The moving part of a height probe beside a milling spindle. It drops onto the work, is lifted by it, and returns by weight alone.

- Guide: two lugs in line, bored 12 mm, 110 mm from the lower end face to the upper.
- Stroke: 106 mm.
- Lower end: a steel foot, 12 mm high, held by a central M6 screw that reaches 11 mm into this part.
- Above the guide: a clamped collar, 14 mm high with a 12 mm bore, stops the fall.
- Foot and collar weigh 0.8 N together. The touching force should lie between 3 and 4 N.
- It must slide freely in coolant mist and fine chips, without grease.
- One per machine, 120 machines a year.

Stroke, guide and collar need 106 + 110 + 14 = 230 mm. The rod is 307 mm long, and the 77 mm above the collar serve as weight. At 11.9 mm diameter it weighs about 2.6 N, which with foot and collar makes 3.4 N, inside the band. No spring is needed.

Coolant would rust plain steel and make it stick, so the rod is 303 stainless, which also machines easily. Its ends are turned on bright bar and the outside is then ground to 11.9 mm. That leaves 0.1 mm in the 12 mm bores: free enough to fall by weight, yet close over a 110 mm guide.

The lower end has an M6 thread 13 mm deep for the foot's screw and a flat face for the foot to seat on. A 1 mm chamfer at the top leads the rod into the guide from below, and then into the collar.

CAD program (build123d, mm):

```python
"""Probe rod. Ground 0.1 under the guide's bore; the work lifts it by its foot, and its weight brings it back."""

from math import radians, tan
from build123d import *

DOWN = (0, 0, -1)
ORIGIN = [(0, 0, 0)]
PITCH = {3: 0.5, 4: 0.7, 5: 0.8, 6: 1, 8: 1.25, 10: 1.5, 12: 1.75}
DRILL_POINT = 140
PROBE_D = 12
PROBE_ZS = (-250, 57)
PROBE_THREAD_L = 13


def spots(points, out):
    """A place at each point, with z along out."""
    return [Plane(p, z_dir=out).location for p in points]


def turned(profile, mode=Mode.ADD):
    """A profile of (radius, z), revolved about z."""
    with BuildSketch(Plane.XZ) as sketch:
        Polygon(*profile, align=None)
    revolve(sketch.sketch, Axis.Z, mode=mode)


def blind(points, out, d, depth, pilot, beyond):
    """Blind holes with the drill's run-out and point under them."""
    tip = pilot / 2 / tan(radians(DRILL_POINT / 2))
    with BuildPart(mode=Mode.PRIVATE) as tool:
        turned([(0, 0), (d / 2, 0), (d / 2, -depth), (pilot / 2, -depth), (pilot / 2, -depth - beyond), (0, -depth - beyond - tip)])
    with Locations(*spots(points, out)):
        add(tool.part, mode=Mode.SUBTRACT)


def tapped(points, out, m, depth):
    blind(points, out, m, depth, m - PITCH[m], 3 * PITCH[m])


r, length = PROBE_D / 2 - 0.05, PROBE_ZS[1] - PROBE_ZS[0]
with BuildPart() as p:
    turned([(0, 0), (r, 0), (r, length - 1), (r - 1, length), (0, length)])
    tapped(ORIGIN, DOWN, 6, PROBE_THREAD_L)

result = p.part
```
